- Covers the pump's end of an open coolant tank and carries the pump; 150 a year.
- Datums: the tank's rear wall, its rim and its middle plane.
- The tank is 290 mm wide outside. A baffle crosses it 188 mm from the rear wall. Ahead of that, coolant drips in from above, and the tank must stay open.
- Each side wall has two M5 threads, 12 mm below the rim, 25 and 145 mm from the rear wall.
- The pump hangs upright, its axis 85 mm from the rear wall and 40 mm right of the middle. Its lower end, 96 mm across, goes in from above.
- Its flange is 130 mm across, with four 7 mm holes on a 115 mm circle, for M6.
- The pump weighs 3.8 kg and vibrates a little.
- Drawer runners pass 28 mm above the rim, and the tank slides out beneath them.

The lid is a small bridge with a motor pump on it, and a skirt down each side takes the screws in the tank's walls. The skirts run along the walls, so they don't stiffen the span: the flat plate carries the pump. Its 3.8 kg weigh 37 N. Even if only the 70 mm of plate before and behind the pump's hole carried them, in the middle of a 291 mm span, the stress would be 26 N/mm², far below the 235 N/mm² of S235, and the sag 0.6 mm.

It is cut from 3 mm S235 and bent twice, 297 mm wide outside and 291 mm inside, which leaves 0.5 mm of play on each side of the 290 mm tank. At 290 mm inside there would be none: four coats of paint, each about 0.08 mm, take 0.3 mm, and with the usual spread of the bends as well, many lids would not go over the tank. The screws draw skirts and walls together. They reach 24 mm below the rim, with 5.5 mm holes for the M5 screws. The plate's underside is 3 mm above the rim, because the bends have a 3 mm inside radius and would otherwise sit on the rim's corners. Its top is then 6 mm up, well under the runners.

At 170 mm long it covers most of the pump's chamber and stops 18 mm behind the baffle.

The pump's hole is 100 mm, 2 mm clear of its lower end all round. The four holes on the 115 mm circle are 8 mm, for weld nuts underneath: with the lid in place, nobody can hold a loose nut there.

The part in OpenSCAD (millimetres):

```openscad
// Tank lid, placed as in the machine: the tank's rear wall is at x = 280, its rim at z = 370 and its middle plane at y = 0, with right toward -y.

$fn = 96;

PLATE = 3;
TANK_X = [-320, 280];
TANK_HALF = 145;
TANK_TOP = 370;
PUMP_X = 195;
PUMP_Y = -40;  // off the middle, for the hose to bend up inside the drawer runner
TANK_LID_X = 110;
TANK_SCREWS = [135, 255];
LID_PLAY = 0.5;  // on each side of the tank, for paint and the spread of the bends

PUMP_CUT = 100;  // hole in the lid
PUMP_PCD = 115;  // bolt circle, four holes at 45 degrees
NUT_HOLE = 8;    // M6 weld nut, DIN 929

half = TANK_HALF + LID_PLAY + PLATE;
top = TANK_TOP + 2 * PLATE;
bottom = TANK_TOP - 24;
eps = 0.1;

// A section in (y, z) with a flat foot and two rounded upper corners.
module arch(half, low, high, r) {
    hull() {
        translate([-half, low]) square([2 * half, 1]);
        for (side = [-1, 1])
            translate([side * (half - r), high - r]) circle(r);
    }
}

// The section of the bent sheet, with an inside radius of PLATE.
module folded() {
    difference() {
        arch(half, bottom, top, 2 * PLATE);
        arch(half - PLATE, bottom - eps, top - PLATE, PLATE);
    }
}

module lid() {
    difference() {
        translate([TANK_LID_X, 0, 0])
            rotate([90, 0, 90])
                linear_extrude(TANK_X[1] - TANK_LID_X) folded();

        // screws through both flanges
        for (x = TANK_SCREWS)
            translate([x, 0, TANK_TOP - 12])
                rotate([90, 0, 0])
                    cylinder(d = 5.5, h = 2 * (half + eps), center = true);

        translate([PUMP_X, PUMP_Y, top - PLATE - eps]) {
            cylinder(d = PUMP_CUT, h = PLATE + 2 * eps, $fn = 192);
            for (k = [0 : 3])
                rotate([0, 0, 45 + 90 * k])
                    translate([PUMP_PCD / 2, 0, 0])
                        cylinder(d = NUT_HOLE, h = PLATE + 2 * eps);
        }
    }
}

lid();
```
